This piece turns on a robot's base and carries the shoulder joint with its built-in motor. Datum: the upright axis (x forward, y left) and the column's lower rim.

- Hub below: 138 mm spigot reaching 9 mm up, eight M5 on 126, one 5 mm pin on that circle.
- Shoulder axis: level along y, 75 forward, 131 up.
- Shoulder gear: seat at y 19, pilot 90, flange 115 × 9, twelve M4 on 102.
- Upper arm: turns past at y 32; 128 mm face seal.
- Stator: 85 × 17, bonded at y −32.5 to −15.5.
- Motor end shield: seat at y −42, spigot 84, five M4 on 94, one of them for an earth terminal.
- Base stop: 13 mm sleeve at radius 88, reaching 9 mm above the rim; contact at ±170.5°.
- Base's top: 1 mm below the rim, on which its 150 mm face seal runs.
- Shoulder stops: forward, a block 28 × 12 × 10 on two M3, 16 apart, at x 82, y 19, 43 up; backward, a 20 mm buffer on the arm meets the neck's back, 107 up.
- Covers: shoulder cap at y −42, four M3 on 135; neck cover at y −70, two M3, 76 apart; screw plug M24 × 1.5 on the left, seat at y 68, 19 forward, 26 up.
- Cables rise through the hub to the shoulder's right side; their tie above the hub must be reachable by hand.
- Peaks: 217 N m at the shoulder, 230 overturning, 178 about the upright axis.
- Yearly: 600.

A round skirt has to flow into a level barrel and leave room for cables. That shape suits a sand casting in A356, poured round one core and milled from four sides. The neck's walls are roughly 5 to 8 mm thick.

The barrel is 152 mm across. The gear's pilot and the stator's seat are bored from the left, in line. The 84 mm bore for the end shield comes from the right and leaves a 0.5 mm shoulder, against which the stator stops. The left face ends at y 31, 1 mm short of the arm, and carries the seal's groove.

Overturning loads the worst hub screw with 4 × 230 / (8 × 0.126) = 910 N, modest for M5.

A 66 × 32 mm window in the neck's right side lets fingers reach the cable tie. The core's rim above the hub is rounded to 4 mm, because the loom lies on it. A cast lug at the skirt meets the base's stop from both sides.

The model, in CadQuery:

```python
"""Column. Its upright axis is z, and its lower rim, the datum for heights, lies at z = 204."""

import math
import cadquery as cq

SHOULDER_X, SHOULDER_Z = 75, 335
CAST_WALL = 5
STOCK = 2  # on cast faces that are machined
DRAFT, BLEND = 2, 4
LEAD_IN = 0.5
PITCH = {3: 0.5, 4: 0.7, 5: 0.8, 6: 1, 12: 1, 16: 1.5, 24: 1.5}
CENTRE = ((0, 0),)


def point(side, level, spot=(0, 0)):
    """The point at a level along the axis that side names; spot holds the two other coordinates, in the order x, y, z."""
    a, b = spot
    return cq.Vector(*{"X": (level, a, b), "Y": (a, level, b), "Z": (a, b, level)}[side[-1]])


def facing(side, level, spot=(0, 0)):
    """The plane through that point which looks toward side ("+X" to "-Z")."""
    return cq.Plane(point(side, level, spot), (0, 1, 0) if side[1] == "X" else (1, 0, 0), point(side, int(side[0] + "1")))


def polar(radius, angle, centre=(0, 0)):
    return centre[0] + radius * math.cos(math.radians(angle)), centre[1] + radius * math.sin(math.radians(angle))


def bolt_circle(d, count, start=0, centre=(0, 0)):
    return tuple(polar(d / 2, start + 360 * k / count, centre) for k in range(count))


def turned(profile, plane=cq.Plane.XY()):
    """A closed profile of (radius, height), revolved about the plane's normal."""
    upright = cq.Plane(plane.origin, plane.xDir, -plane.yDir)
    return cq.Workplane(upright).polyline(profile).close().revolve(360, (0, 0, 0), (0, 1, 0))


def ring(bore, d, start, end, plane=cq.Plane.XY()):
    return turned([(bore / 2, start), (d / 2, start), (d / 2, end), (bore / 2, end)], plane)


def boss(side, level, spot, d, height, draft=DRAFT):
    """A drafted round boss whose top, d across, lies at the level and looks toward side."""
    return turned([(0, 0), (d / 2, 0), (d / 2 + height * math.tan(math.radians(draft)), -height), (0, -height)], facing(side, level, spot))


def beyond(side, level, size=1400):
    """All that lies past a level, toward side."""
    return cq.Workplane(facing(side, level)).box(size, size, size / 2, centered=(True, True, False))


def blended(body, other, radius, above=0):
    """Two bodies as one, with a fillet along the edges where they meet, so far as these lie above a height."""
    old = cq.Compound.makeCompound(body.edges().vals() + other.edges().vals())

    def is_seam(edge):
        spots = [cq.Vertex.makeVertex(*edge.positionAt(t).toTuple()) for t in (0.3, 0.6)]
        return edge.Center().z > above and any(spot.distance(old) > 1e-3 for spot in spots)

    return body.union(other).edges().filter(is_seam).fillet(radius)


class Holes:
    """Like holes in a face that lies at a level and looks toward side.

    kind: "tap" (blind) and "tap through", "ream" (blind), "pocket" (flat floor) or "seat" (an H7 pocket with a lead-in).
    above: how far metal stands over the level, which the cut clears too.
    """

    def __init__(self, kind, side, level, spots, d, depth, above=0):
        self.kind, self.side, self.level, self.spots = kind, side, level, spots
        self.d, self.depth, self.above = d, depth, above

    def pilot(self):
        """Diameter and full depth of the drill that goes first."""
        if self.kind == "tap":
            return self.d - PITCH[self.d], self.depth + 2 * PITCH[self.d]
        return round(self.d - 0.2, 1), self.depth + 1

    def solids(self):
        r = self.d / 2
        wall = [(r + LEAD_IN, self.above + 0.5), (r + LEAD_IN, 0), (r, -LEAD_IN)] if self.kind == "seat" else [(r, self.above + 0.5)]
        floor = [(r, -self.depth), (0, -self.depth)]
        if self.kind in ("tap", "ream"):
            pilot, deep = self.pilot()
            floor = [(r, -self.depth), (pilot / 2, -self.depth), (pilot / 2, -deep), (0, -deep - pilot / 2 * math.tan(math.radians(20)))]
        return [turned([(0, self.above + 0.5), *wall, *floor], facing(self.side, self.level, spot)) for spot in self.spots]


def cuts(*patterns):
    """The metal that holes and recesses take away."""
    metal = cq.Workplane("XY")
    for pattern in patterns:
        for solid in pattern.solids():
            metal = metal.add(solid)
    return metal


def wheels(circles, side, level, inset=0):
    """The outline that runs anticlockwise round circles (a, b, radius), as a belt does."""
    circles = [(a, b, r - inset) for a, b, r in circles]
    normals = [math.degrees(math.atan2(q[1] - p[1], q[0] - p[0]) - math.acos((p[2] - q[2]) / math.dist(p[:2], q[:2])))
               for p, q in zip(circles, circles[1:] + circles[:1])]
    edges = []
    for k, (a, b, r) in enumerate(circles):
        start, after = normals[k - 1], circles[(k + 1) % len(circles)]
        sweep_angle = (normals[k] - start) % 360
        arc = [point(side, level, polar(r, start + sweep_angle * t, (a, b))) for t in (0, 0.5, 1)]
        edges += [cq.Edge.makeThreePointArc(*arc), cq.Edge.makeLine(arc[2], point(side, level, polar(after[2], normals[k], after[:2])))]
    return cq.Wire.assembleEdges(edges)


def widened(circles, by):
    return [(a, b, r + by) for a, b, r in circles]


def prism(circles, side, start, end, draft=0):
    """The body over such an outline, from one level to another, narrowing by the draft."""
    if not draft:
        return cq.Workplane(obj=cq.Solid.extrudeLinear(wheels(circles, side, start), [], point(side, end - start)))
    inset = abs(end - start) * math.tan(math.radians(draft))
    return cq.Workplane(obj=cq.Solid.makeLoft([wheels(circles, side, start), wheels(circles, side, end, inset)], True))


class Recess:
    """A milled recess whose outline runs round circles, in a face that lies at a level and looks toward side."""

    def __init__(self, side, level, circles, depth):
        self.side, self.level, self.circles, self.depth = side, level, circles, depth

    def solids(self):
        out = int(self.side[0] + "1")
        return [prism(self.circles, self.side, self.level + out * 0.5, self.level - out * self.depth)]


NOTCH, NOTCH_DEPTH = 3, 5


def notch(side, level, radius, angle, centre=(0, 0)):
    """A mastering notch in a joint's rim. A 3 mm gauge pin drops into it and its mate: on the base when the column faces forward, on the upper arm when that stands upright."""
    return Recess(side, level, tuple((*polar(r, angle, centre), NOTCH / 2) for r in (radius, radius + 10)), NOTCH_DEPTH)


def oval(z, x0, widest, x1, y0, y1, fullness, count=24):
    """A level section between those bounds: an egg at a fullness of 2, squarer above."""
    ways = [polar(1, 360 * k / count + 180) for k in range(count)]
    reach = [(abs(c) ** fullness + abs(s) ** fullness) ** (-1 / fullness) for c, s in ways]
    spots = [cq.Vector(widest + (x1 - x0) / 2 * c * r + ((x0 + x1) / 2 - widest) * (c * r) ** 2, (y0 + y1 + (y1 - y0) * s * r) / 2, z)
             for (c, s), r in zip(ways, reach)]
    return cq.Wire.assembleEdges([cq.Edge.makeSpline(spots, periodic=True, parameters=list(range(count + 1)))])


def between(a, b, share):
    return tuple(u + (v - u) * share for u, v in zip(a, b))


def softened(rows):
    """Rows of sizes with their corners cut, so that a loft through them doesn't bulge."""
    return [rows[0], *[between(a, b, share) for a, b in zip(rows, rows[1:]) for share in (0.25, 0.75)][1:-1], rows[-1]]


BASE_TOP = 203
SKIRT_R, SKIRT_Z = 79, BASE_TOP + 1
SHOULDER = (SHOULDER_X, SHOULDER_Z)
BARREL_R, BARREL_LEFT, BARREL_RIGHT = 76, 31, -42
BARREL_CROWN = ((BARREL_R - 6, 55), (BARREL_R, -1.5), (BARREL_R - 6, -58))  # radius, y
NECK_ROWS = ((196, -79, 0, 79, -79, 79, 2), (208, -79, 0, 79, -79, 79, 2), (220, -79, 0, 79, -79, 79, 2), (233, -79, -7, 79, -79, 74, 1.95), (246, -79, -15, 81, -76, 69, 1.95),
             (255, -77, -22, 85, -68, 55, 2.1), (261, -74, -24, 93, -55, 37, 2.5), (271, -63, -10, 106, -46, 31, 3.2), (286, -49, 4, 116, -40, 30, 3.4),
             (303, -35, 16, 122, -37, 29, 3.4), (318, -14, 40, 122, -34, 27, 3.2), (338, 20, 68, 120, -30, 24, 3))
PLUG_SPOT, PLUG_BOSS_D, PLUG_BOSS_Y = (19, 230), 39, 76
STOP_LUG = ((88, -4.9, 3), (89, 0, 3), (88, 4.9, 3), (72, 0, 9))  # it meets the sleeve of the base's stop
WINDOW_X, WINDOW_Y, WINDOW_Z = -6, -70, 246  # a hand reaches the loom's tie in the neck through a window on the right
WINDOW, WINDOW_EARS = ([(WINDOW_X + side * half, WINDOW_Z, r) for side in (-1, 1)] for half, r in ((17, 16), (38, 6.5)))
WINDOW_RIM = (WINDOW_EARS[0], *widened(WINDOW, 5), WINDOW_EARS[1], *widened(WINDOW[::-1], 5))
PAD_X = 82
PAD_SPOT = (19, 247)
A2_STOP = (28, 12, 10)
ARM_INNER = 50


def corbel(circles, start, end, root):
    """An upright cast lug between two heights, which then slopes back into its wall: root is that shift along x, and the height."""
    foot = wheels(circles, "Z", root[1]).moved(cq.Location(cq.Vector(root[0], 0, 0)))
    return cq.Workplane(obj=cq.Solid.makeLoft([wheels(circles, "Z", start), wheels(circles, "Z", end), foot], True))


def stop_outline(spot=(0, 0)):
    width, height, thickness = A2_STOP
    return [(spot[0] + side * (width - height) / 2, spot[1], height / 2) for side in (-1, 1)]


def column_skin():
    barrel = (
        cq.Workplane(cq.Plane(point("Y", 0, SHOULDER), (0, 0, 1), (-1, 0, 0)))
        .moveTo(*BARREL_CROWN[0])
        .threePointArc(BARREL_CROWN[1], BARREL_CROWN[2])
        .lineTo(0, BARREL_CROWN[2][1])
        .lineTo(0, BARREL_CROWN[0][1])
        .close()
        .revolve(360, (0, 0, 0), (0, 1, 0))
    )
    neck = cq.Workplane(obj=cq.Solid.makeLoft([oval(*row) for row in softened(NECK_ROWS)]))
    skin = blended(neck, barrel, BLEND + 1)
    skin = skin.cut(cuts_of(boss("-Y", BARREL_LEFT + STOCK, SHOULDER, 2 * BARREL_R + 2, 25, 30), boss("+Y", BARREL_RIGHT - STOCK, SHOULDER, 2 * BARREL_R - 5, 25)))
    skin = blended(skin, boss("+Y", PLUG_BOSS_Y + 12, PLUG_SPOT, PLUG_BOSS_D - 3.6, 62, 4), BLEND - 1)
    skin = skin.cut(ring(2 * SKIRT_R + 1, 3 * SKIRT_R, BASE_TOP - 20, 258).intersect(ring(0, PLUG_BOSS_D + 16, ARM_INNER, 100, facing("+Y", 0, PLUG_SPOT))))
    skin = blended(skin, corbel(STOP_LUG, NECK_ROWS[0][0], 215, (-16, 229)), 2, above=NECK_ROWS[0][0] + 1)
    pad = widened(stop_outline(PAD_SPOT), 0.5)[1]
    return (
        skin.union(prism(((BARREL_CROWN[1][1], *pad[1:]), pad), "X", PAD_X + STOCK, 45, -10))
        .union(prism(WINDOW_RIM, "Y", WINDOW_Y - STOCK, -30, -DRAFT))
    )


def cuts_of(*bodies):
    """Several bodies on one workplane, to be cut away together."""
    metal = cq.Workplane("XY")
    for body in bodies:
        metal = metal.add(body)
    return metal


CABLE_ANGLE = 228


class Reducer:
    """A closed hollow strain-wave unit. Its flange seats on z = 0, the output looks up and the input end down."""

    def __init__(self, od, pcd, body, depth):
        self.od, self.pcd, self.body, self.depth = od, pcd, body, depth

    def flange_spots(self, centre=(0, 0)):
        return bolt_circle(self.pcd, 12, 0, centre)


DOWEL_LENGTH = 12
SIZE_25 = Reducer(115, 102, 90, 27.5)
STATOR_D = 85
STATOR_FROM = -32.5
A2_SEAT = 19
SEAL_WIDTH, SEAL_DEPTH = 3, 2
A2_SEAL_D = 128


def seal_groove(d, plane):
    return ring(d - SEAL_WIDTH, d + SEAL_WIDTH, -SEAL_DEPTH, 1, plane)


HUB_D, HUB_PCD, HUB_TOP = 138, 126, 213
HUB_SPOTS = bolt_circle(HUB_PCD, 8)
HUB_DOWEL_SPOTS = bolt_circle(HUB_PCD, 1, 22.5)
A1_NOTCH = (SKIRT_R, 300)
NECK_ROOM_ROWS = ((229, -73, -5, 73, -72, 69, 1.95), (236, -73, -8, 73, -71, 66, 1.95), (244, -73, -14, 74, -68, 61, 1.95), (251, -71, -21, 76, -60, 51, 2.1), (257, -68, -23, 79, -51, 34, 2.4),
                  (267, -58, -10, 91, -41, 25, 3), (282, -44, 4, 107, -35, 24, 3.2), (299, -30, 16, 114, -31, 23, 3.2), (312, -12, 36, 115, -29, 21, 3), (322, 8, 56, 114, -26, 19, 3))
MOTOR_HUB_D, BARREL_ROOM_D, SHIELD_SPIGOT_D = 103, 138, 84
SHIELD_PCD, EARTH_ANGLE = 94, CABLE_ANGLE + 45
COLUMN_SEAT = Holes("seat", "-Z", SKIRT_Z, CENTRE, HUB_D, HUB_TOP - SKIRT_Z)
COLUMN_TAPS = Holes("tap", "-Z", HUB_TOP, HUB_SPOTS, 5, 11)
COLUMN_DOWELS = Holes("ream", "-Z", HUB_TOP, HUB_DOWEL_SPOTS, 5, DOWEL_LENGTH / 2 + 1)
PAD_FACE = Recess("+X", PAD_X + 6, widened(stop_outline(PAD_SPOT), 1.5), 6)
PAD_TAPS = Holes("tap", "+X", PAD_X, tuple(end[:2] for end in stop_outline(PAD_SPOT)), 3, 7)
A2_NOTCH_R = 68.5
SKIRT_NOTCH, BARREL_NOTCH = notch("-Z", SKIRT_Z, *A1_NOTCH), notch("+Y", BARREL_LEFT, A2_NOTCH_R, 0, SHOULDER)
BARREL_FACE = Holes("pocket", "+Y", BARREL_LEFT + 6, (SHOULDER,), 2 * BARREL_R + 3, 6)
BARREL_WELL = Holes("pocket", "+Y", BARREL_LEFT, (SHOULDER,), SIZE_25.od + 3, BARREL_LEFT - A2_SEAT)
BARREL_SEAT = Holes("seat", "+Y", A2_SEAT, (SHOULDER,), SIZE_25.body, SIZE_25.depth + 1)
STATOR_SEAT = Holes("seat", "+Y", A2_SEAT - BARREL_SEAT.depth, (SHOULDER,), STATOR_D + 0.05, A2_SEAT - BARREL_SEAT.depth - STATOR_FROM)
BARREL_TAPS = Holes("tap", "+Y", A2_SEAT, SIZE_25.flange_spots(SHOULDER), 4, 12)
PLUG_SEAT = Holes("pocket", "+Y", PLUG_BOSS_Y, (PLUG_SPOT,), 32, 8, above=4)
PLUG_TAP = Holes("tap through", "+Y", PLUG_BOSS_Y - PLUG_SEAT.depth, (PLUG_SPOT,), 24, 26)
CAP_FACE = Holes("pocket", "-Y", BARREL_RIGHT - 10, (SHOULDER,), 2 * BARREL_R - 1, 10, above=3)
SHIELD_SEAT = Holes("seat", "-Y", BARREL_RIGHT, (SHOULDER,), SHIELD_SPIGOT_D, 11)
SHIELD_TAPS = Holes("tap", "-Y", BARREL_RIGHT, (*bolt_circle(SHIELD_PCD, 4, CABLE_ANGLE, SHOULDER), polar(SHIELD_PCD / 2, EARTH_ANGLE, SHOULDER)), 4, 11)
CAP_TAPS = Holes("tap", "-Y", BARREL_RIGHT, bolt_circle(135, 4, CABLE_ANGLE + 45, SHOULDER), 3, 9)
WINDOW_FACE = Recess("-Y", -SKIRT_R, widened(WINDOW_RIM, 1), SKIRT_R + WINDOW_Y)
WINDOW_TAPS = Holes("tap", "-Y", WINDOW_Y, tuple(ear[:2] for ear in WINDOW_EARS), 3, 7)


def column_room():
    """The core, with its prints below, in the window and at both ends of the barrel."""
    axis, bore, well = facing("+Y", 0, SHOULDER), SHIELD_SPIGOT_D / 2 - STOCK, BARREL_WELL.d / 2 - STOCK
    room = (
        cq.Workplane(obj=cq.Solid.makeLoft([oval(*row) for row in softened(NECK_ROOM_ROWS)]))
        .cut(cuts_of(ring(0, 2 * (BARREL_R + CAST_WALL), -70, BARREL_RIGHT + CAST_WALL, axis), beyond("-Y", WINDOW_Y + CAST_WALL)))
    )
    hub = turned([(0, SKIRT_Z - 40), (HUB_D / 2 - STOCK, SKIRT_Z - 40), (HUB_D / 2 - STOCK, HUB_TOP - STOCK), (56, HUB_TOP - STOCK), (56, 232), (0, 232)])
    room = blended(room, hub, BLEND)  # the loom's loop lies on this rim
    return (
        room.union(ring(0, BARREL_ROOM_D, -70, 8, axis))
        .cut(turned([(0, BARREL_RIGHT - STOCK), (MOTOR_HUB_D / 2, BARREL_RIGHT - STOCK), (MOTOR_HUB_D / 2 + 1, 3), (MOTOR_HUB_D / 2 + 4, 6), (60, 6), (72, 18), (72, 40), (0, 40)], axis))
        .cut(cuts_of(ring(0, 36, 53, 90, facing("+Y", 0, PLUG_SPOT)), prism(widened(stop_outline(PAD_SPOT), 1), "X", PAD_X - 13, PAD_X, -30)))
        .cut(cuts_of(*[boss("+Y", WINDOW_Y + 12, spot, 10, 12) for spot in WINDOW_TAPS.spots]))
        .union(prism(WINDOW, "Y", -25, -SKIRT_R - 1))
        .cut(cuts_of(*[prism(((*spot, 4.5), (*polar(73, CABLE_ANGLE + 45 + 90 * k, SHOULDER), 7)), "Y", BARREL_RIGHT - STOCK, BARREL_RIGHT + 14) for k, spot in enumerate(CAP_TAPS.spots)]))
        .union(turned([(0, -60), (bore, -60), (bore, -8), (SIZE_25.body / 2 - STOCK, -6), (SIZE_25.body / 2 - STOCK, A2_SEAT + STOCK), (well, A2_SEAT + STOCK), (well, 60), (0, 60)], axis))
    )


column = (
    column_skin()
    .cut(beyond("-Z", SKIRT_Z))
    .cut(column_room())
    .cut(cuts(COLUMN_SEAT, COLUMN_TAPS, COLUMN_DOWELS, SKIRT_NOTCH, PLUG_SEAT, PLUG_TAP, PAD_FACE, PAD_TAPS))
    .cut(cuts(BARREL_FACE, BARREL_WELL, BARREL_SEAT, STATOR_SEAT, BARREL_TAPS, BARREL_NOTCH))
    .cut(seal_groove(A2_SEAL_D, facing("+Y", BARREL_LEFT, SHOULDER)))
    .cut(cuts(CAP_FACE, SHIELD_SEAT, SHIELD_TAPS, CAP_TAPS, WINDOW_FACE, WINDOW_TAPS))
)

result = column
```
